Needed: 3,000,000 planet gears a year, six for each small gear motor, in its two lighter stages.

- Each meshes with an acetal sun of 12 teeth and an acetal ring of 48. Module 0.35, pressure angle 25°, orbit radius 5.25 mm. The sun's profile shift is +0.2.
- It turns on an acetal pin of 2.35 mm diameter. One face runs against a 3.5 mm shoulder; the room from there to the next part is at least 1.45 mm.
- Beyond the shoulder, the carrier's disc lies 0.4 mm further away.
- Speed on the pin: up to 4,700 rpm, both ways.
- Worst load: 6 N on the pin at stall, so 3 N at each mesh.
- It is dropped into the ring from one end, at assembly.
- Little grease, 60 °C.

Sun, ring and pin are all acetal, so the planet is nylon: unlike resins wear each other less. It is moulded in PA6.

The ring fixes the count: (48 − 12)/2 = 18 teeth. A shift of −0.2 matches the sun's. The face is 1.4 mm wide, which leaves at least 0.05 mm free on the pin. At stall a tooth sees 3/(1.4 × 0.35) × a form factor of about 3.8 = 23 MPa, to be confirmed warm.

The bore is 2.5 mm, with 0.15 mm of play on the pin. The teeth are chamfered at both ends so that they slide into the ring, and the bore's edges are broken by 0.15 mm. The mould feeds through three gates on one face, between the shoulder and the tooth roots. Their marks then lie over the 0.4 mm gap, so that face must go toward the shoulder.

The part in build123d (millimetres):

```python
"""Narrow planet."""

from math import acos, cos, degrees, pi, radians, sin, tan
from build123d import *

EDGE_BREAK = 0.15
MODULE, PRESSURE_ANGLE, SHIFT, BACKLASH = 0.35, 25, 0.2, 0.08
PLANET_TEETH = 18
PLANET_ROOT_D = MODULE * (PLANET_TEETH - 2.5 - 2 * SHIFT)
PLANET_TIP_D = 6.8
ROOT_R = 0.13
TIP_CHAMFER = 0.2
NARROW_FACE = 1.4
NARROW_BORE = 2.5
UP = (Align.CENTER, Align.CENTER, Align.MIN)


def polar(radius, angle):
    return radius * cos(radians(angle)), radius * sin(radians(angle))


def rims(part, diameter, z):
    """The edges of that diameter about the axis at height z."""
    round_edges = part.edges().filter_by(GeomType.CIRCLE)
    return [e for e in round_edges if abs(2 * e.radius - diameter) < 0.01 and (e.arc_center - Vector(0, 0, z)).length < 0.01]


def gear_section(teeth, shift, thinning, inner_d, outer_d):
    """Involute teeth between two diameters, the first on +X; below the base circle the flanks are radial."""
    alpha = radians(PRESSURE_ANGLE)
    base_r = MODULE * teeth / 2 * cos(alpha)
    thickness = MODULE * (pi / 2 + 2 * shift * tan(alpha)) - thinning
    inner, outer = inner_d / 2, outer_d / 2
    start = max(base_r, inner)
    flank = (start, (2 * start + outer) / 3, outer)

    def half(radius):
        roll = acos(min(base_r / radius, 1))
        return degrees(thickness / (MODULE * teeth) + tan(alpha) - alpha - tan(roll) + roll)

    with BuildSketch() as section:
        with BuildLine():
            for k in range(teeth):
                middle, pitch = 360 * k / teeth, 360 / teeth
                for side in (-1, 1):
                    ThreePointArc(*[polar(r, middle + side * half(r)) for r in flank])
                    if inner < start:
                        Line(polar(inner, middle + side * half(start)), polar(start, middle + side * half(start)))
                CenterArc((0, 0), outer, middle - half(outer), 2 * half(outer))
                CenterArc((0, 0), inner, middle + half(start), pitch - 2 * half(start))
        make_face()
        if inner < start:
            fillet([v for v in section.vertices() if Vector(v).length < inner + 0.01], ROOT_R)
    return section.sketch


def planet_section():
    return gear_section(PLANET_TEETH, -SHIFT, BACKLASH / 2, PLANET_ROOT_D, PLANET_TIP_D)


face = NARROW_FACE
bore = NARROW_BORE

with BuildPart() as gear:
    Cylinder(PLANET_TIP_D / 2 + TIP_CHAMFER, face, align=UP)
    chamfer(gear.edges().filter_by(GeomType.CIRCLE), 2 * TIP_CHAMFER)
    extrude(planet_section(), amount=face, mode=Mode.INTERSECT)
    Hole(bore / 2)
    chamfer(rims(gear, bore, 0) + rims(gear, bore, face), EDGE_BREAK)

result = gear.part
```
